- Four of these hold a battery module's cell block and lid down on the case floor.
- Heights are from the case's underside.
- Lid: a dimple with a flat seat 14 mm across at 222 mm, a 6.6 mm hole, and walls rising at 45° to the lid's top at 228 mm. The next module's floor is at 250 mm.
- End plate of the cell block: a bore of 8.6 × 10 mm from 2 to 220.5 mm.
- Floor: DC01 steel, with an M6 thread from 0 to 4 mm, open below. Nothing may stick out underneath.
- Load: transport shock upward, about 100 kg at 15 g over four bolts, or 3.7 kN each. This is an estimate, to be tested.
- Fitted and removed from above only.
- Dry indoor use after road and sea transport.
- 128,000 a year.

The seat is 222 mm above the floor's underside, so this is an M6 bolt 222 mm long under the head. That is longer than stock, and 128,000 a year justify a special.

It is cold-headed from 23MnB4 wire, hardened to class 8.8 and zinc-plated against damp at sea. The shank is 5.35 mm, the thread's pitch diameter, so the thread can be rolled straight onto its end without turning the rest down. The thread is the bolt's weakest section: 3,700 N / 20.1 mm² = 184 N/mm², against a yield point of 640.

The last 20 mm are threaded. The tip ends level with the floor's underside, which takes it through all 4 mm of the floor's thread and leaves nothing sticking out.

The tip has a 45° chamfer down to 4.5 mm, because it has to find the floor's thread out of sight, in a bore that lets it stray 1.3 to 2 mm. A square 6 mm tip would stand on the thread's 5 mm mouth. The chamfered one doesn't centre itself from that far out, but it drops in once the fitter, tilting the bolt by its key, brings it within 0.25 mm of the middle. The chamfer takes 0.75 mm and leaves 3.25 mm of thread engaged.

The floor's thread is weaker than the bolt. Over 3.25 mm, about 40 mm² of soft sheet is in shear: 3,700 N / 40 mm² = 93 N/mm², against a shear strength of about 160. It holds the shock, but strips at about 6.4 kN. The 10 N·m usual for M6 in class 8.8 pulls about 8 kN, so this bolt is tightened to only 4 N·m, or about 3.3 kN. A locking patch on the engaged thread keeps it from shaking loose on the road. The patch's drag, measured as the bolt runs in, is added to the 4 N·m, or it would come off the clamping force.

The head is 10 mm across and 6 mm high, so it fills the dimple's depth and lies flush with the lid. A 5 mm hexagon socket drives it, because the dimple's sloping walls leave no room for a spanner.

The model, in build123d:

```python
"""Tie bolt. Longer than stock: a cap head, and M6 rolled on the end of a shank of the pitch diameter.
z = 0 is the underside of the head, 222 above the case's underside"""

from build123d import *

TIE_L = 222
TIE_THREAD = 20
TIE_CHAMFER = 0.75  # down to 4.5, below the thread's core, to enter the floor's thread unseen
TIE_SHANK, TIE_HEAD, TIE_HEAD_H, TIE_KEY, TIE_SOCKET = 5.35, 10, 6, 5, 3.3  # head as ISO 4762 M6
LOW = (Align.CENTER, Align.CENTER, Align.MIN)
HIGH = (Align.CENTER, Align.CENTER, Align.MAX)

with BuildPart() as bolt:
    Cylinder(TIE_HEAD / 2, TIE_HEAD_H, align=LOW)
    Cylinder(TIE_SHANK / 2, TIE_L, align=HIGH)
    fillet(bolt.edges().filter_by(GeomType.CIRCLE).sort_by(Axis.Z)[1:], 0.3)
    with Locations((0, 0, -TIE_L)):
        Cylinder(6 / 2, TIE_THREAD, align=LOW)
    chamfer(bolt.edges().group_by(Axis.Z)[0], TIE_CHAMFER)
    with BuildSketch(Plane.XY.offset(TIE_HEAD_H)):
        RegularPolygon(TIE_KEY / 2, 6, major_radius=False)
    extrude(amount=-TIE_SOCKET, mode=Mode.SUBTRACT)

result = bolt.part
```
